- Needed: 5,000 a year, one for each spindle motor.
- Job: turn with the shaft and keep coolant mist and swarf out of the drive-end bearing, without rubbing.
- Datum: the outer face of the retaining ring that holds the bearing, z = 0, measured towards the shaft end.
- Shaft: journal 40.01 mm, ground, running to about z = 15.
- Fixed cap around it: bore 46.6 mm from z = 1.25 to 5.25, then a recess of 67 mm from there to the cap's front at z = 12.75.
- Speed: up to 9,000 rpm, either way.
- Service: it must come off before the cap can, with the cap still in place and no way to reach behind it.

At 9,000 rpm a rubbing lip would wear, so the seal is a narrow gap with a bend in it. The hub is 46 mm across and runs 0.3 mm clear of the cap's bore. The rim is 60 mm across and 6 mm thick, stands 0.5 mm off the recess floor and throws water outwards at 28 m/s.

The bore is 39.96 mm, 0.05 mm tight on the journal, which holds the ring without a screw or key. The ring is 11.75 mm long. It is pushed on until its hub meets the retaining ring, and that sets the gap; its front then lies 1 mm inside the cap.

A fitter can't get a claw behind the rim, so the rim has its own groove, 2 mm wide and 1.5 deep. The recess leaves 3.5 mm around it for the puller. The ring is turned and parted off from free-cutting bar, then zinc-plated.

CAD program (CadQuery, mm):

```python
"""Labyrinth ring; here z = 0 is its front, 11.75 from the retaining ring's face, and z runs towards the bearing, against the brief's."""

import cadquery as cq

DE_BEARING_Z = 17
CIRCLIP_T = 1.75
RING_D, RING_HUB_D, RING_Z, RING_T = 60, 46, 3.5, 6
CLAW_Z, CLAW_W, CLAW_DEPTH = 2.5, 2, 1.5  # groove in the ring's rim for a puller's claws
JOURNAL_D = 40.01  # k5


def turned(points):
    """A turned solid; its points are (radius, z) of the section."""
    return cq.Workplane("XZ").polyline(points).close().revolve(360, (0, 0), (0, 1))


RING_L = DE_BEARING_Z - CIRCLIP_T - RING_Z
RING_BORE_R = JOURNAL_D / 2 - 0.025
RING_OUTSIDE = [(RING_HUB_D / 2 - 0.5, RING_L), (RING_HUB_D / 2, RING_L - 0.5), (RING_HUB_D / 2, RING_T), (RING_D / 2, RING_T),
                (RING_D / 2, 1.5), (RING_D / 2 - 1.5, 0)]
RING_INSIDE = [(RING_BORE_R, 0), (RING_BORE_R, RING_L - 0.5), (RING_BORE_R + 0.5, RING_L)]

ring = turned(RING_INSIDE + RING_OUTSIDE)
claw_groove = turned([(RING_D / 2 - CLAW_DEPTH, CLAW_Z), (RING_D, CLAW_Z), (RING_D, CLAW_Z + CLAW_W), (RING_D / 2 - CLAW_DEPTH, CLAW_Z + CLAW_W)])

result = ring.cut(claw_groove)
```
